Hinge pin for a gripper jaw. Positions are from the middle of the jaw, along the pin.
- Jaw: 20.7 mm wide, bore 4.80 mm, turning 90° on the pin.
- Posts on both sides, starting 10.4 mm from the middle, with 4.78 mm holes. The post opposite the set screw is spot-faced at 16.3 mm, where the pin enters. The pin must slide out by hand for repairs.
- The barrel's round surface leaves 35.4 mm of length at the pin's outer edge.
- An M3 set screw with a flat point comes in square to the pin, 14.2 mm from the middle, and must hold it without raising a burr in the hole.
- Load: 5.6 kN across the pin, from the jaw to both posts.
- Greased once; 900 a year.

The jaw turns on bare steel, so the pin has to be hard and smooth. It is O1 drill rod, faced, chamfered and grooved, then hardened and ground centreless to 4.77 mm. That gives 0.01 mm in the posts, a slip fit, and 0.03 mm in the jaw.

In double shear the pin sees 5,600 / (2 × 17.87) = 157 MPa. Bending asks more. The pin bows away from the jaw's straight bore, so the load passes close to the jaw's two sides, with a lever of about 4 mm between jaw and post: 2,800 × 4 / 10.65 = 1,050 MPa. O1 hardened to 58 HRC yields above 1,500 MPa and holds; left soft, the pin would bend.

The set screw bears in a groove 3 mm wide and 4.2 mm in diameter. Any mark it leaves stays below the surface, so the pin still slides out. The groove starts 2.3 mm outside the jaw's window and so keeps clear of the shear plane. A length of 34.9 mm uses the post at the grooved end nearly to the barrel's surface. The plain end stands 1.15 mm out of its spot face, and neither end stands proud of the barrel.

The part in build123d (millimetres):

```python
"""Pivot pin, standing on its plain end at Z = 0; the middle of the jaw is at Z = 17.45."""

from build123d import *

EDGE = 0.3
PIN_SCREW_AT = 14.2
PIVOT_PIN_D, PIVOT_PIN_L = 4.77, 34.9  # a slip fit in the posts
PIN_GROOVE_D, PIN_GROOVE_W = 4.2, 3  # takes the set screw's point
UP = (Align.CENTER, Align.CENTER, Align.MIN)

with BuildPart() as pin:
    Cylinder(PIVOT_PIN_D / 2, PIVOT_PIN_L, align=UP)
    chamfer(pin.edges().filter_by(GeomType.CIRCLE), EDGE)
    with BuildSketch(Plane.XZ):
        with Locations((PIN_GROOVE_D / 2, PIVOT_PIN_L / 2 + PIN_SCREW_AT)):
            Rectangle(PIVOT_PIN_D, PIN_GROOVE_W, align=(Align.MIN, Align.CENTER))
    revolve(axis=Axis.Z, mode=Mode.SUBTRACT)

result = pin.part
```
